Two of these pins form the wrist hinge of a child's printed hand, so 200 a year. The inner pair of ears belongs to the forearm shell, the outer pair to the palm.

Measure outwards from the inner ear's skin-side face. The inner ear runs from 0 to 4.5 mm. Its hole is 9.4 mm round with flats 6 mm apart, and its first 2 mm widen to 12.9 mm between the same flats. The outer ear runs from 4.8 to 12.3 mm, with a plain 9.4 mm bore that has to turn on the pin. Beyond it comes a snap cap, from 12.5 to 17.9 mm. It is keyed on flats, with 5.8 mm between its keys, and two catches 1.8 mm high close in to a radius of 4.15 mm.

The pin goes in from the skin side, and the wearer must not feel it. Each ear carries up to 85 N across the axis.

The hinge turns in the outer ear only, so the pin is keyed to the inner one by two flats, 5.6 mm apart, along its whole length. The same flats key the cap and give a face to print on. It is solid PLA, lying flat, with its layers along the axis.

The shank is 9 mm across its round sides. With 85 N at the middle of the outer ear, 4 mm from the inner one, bending is about 8 MPa, so plastic is enough and no steel lies near the skin.

The head is 12.5 mm long and 1.4 mm thick. It starts 0.6 mm below the ear's face, and its edges are chamfered. Past the outer ear the round is reduced to 8 mm for 2.2 mm, where the cap's catches close in. Two slopes at the end spread them on the way in.

The model, in CadQuery:

```python
"""Wrist pin. Along y from the inner face of the gauntlet's ear."""

import cadquery as cq

PUSH = 0.2  # play a side where prints are pushed together
THROUGH = 60  # reach of a cut that goes right through
EDGE_BREAK = 0.4
EAR_IN = 30.5
EAR_OUT = 38
WRIST_PIN_D, WRIST_FLATS, WRIST_NOSE, WRIST_END = 9, 5.6, 1.2, 7
WRIST_HEAD, WRIST_HEAD_T, WRIST_HEAD_SUNK, WRIST_NECK = 12.5, 1.4, 0.6, 8
CAP_H = 5.4
LIP_H = 1.8
CUFF_HALF = EAR_IN - 0.3
CUFF_EAR_T = 4.5
WRIST_HEAD_Y = CUFF_HALF - CUFF_EAR_T
CAP_Y = EAR_OUT + PUSH

r, seat, end = WRIST_PIN_D / 2, CAP_Y - WRIST_HEAD_Y, CAP_Y + CAP_H - WRIST_HEAD_Y
neck, catch, shoulder = WRIST_NECK / 2, seat + LIP_H + PUSH, WRIST_HEAD_SUNK + WRIST_HEAD_T
pin = (
    cq.Workplane("XY")
    .polyline([
        (0, WRIST_HEAD_SUNK),
        (WRIST_HEAD / 2, WRIST_HEAD_SUNK),
        (WRIST_HEAD / 2, shoulder),
        (r, shoulder),
        (r, seat - PUSH),
        (neck, seat - PUSH),
        (neck, catch),
        (r, catch),
        (r, end),
        (0, end),
    ])
    .close()
    .revolve(360, (0, 0, 0), (0, 1, 0))
    .intersect(cq.Workplane("XY").box(WRIST_HEAD + 1, THROUGH, WRIST_FLATS))
    .faces("<Y")
    .edges()
    .chamfer(EDGE_BREAK)
)

# two lead-ins leave the end a rectangle
lead_ins = (
    cq.Workplane("XY")
    .polyline([(WRIST_END / 2, end), (r, end - WRIST_NOSE), (r + 1, end)])
    .close()
    .extrude(WRIST_FLATS, both=True)
    .mirror("YZ", union=True)
)

result = pin.cut(lead_ins)
```
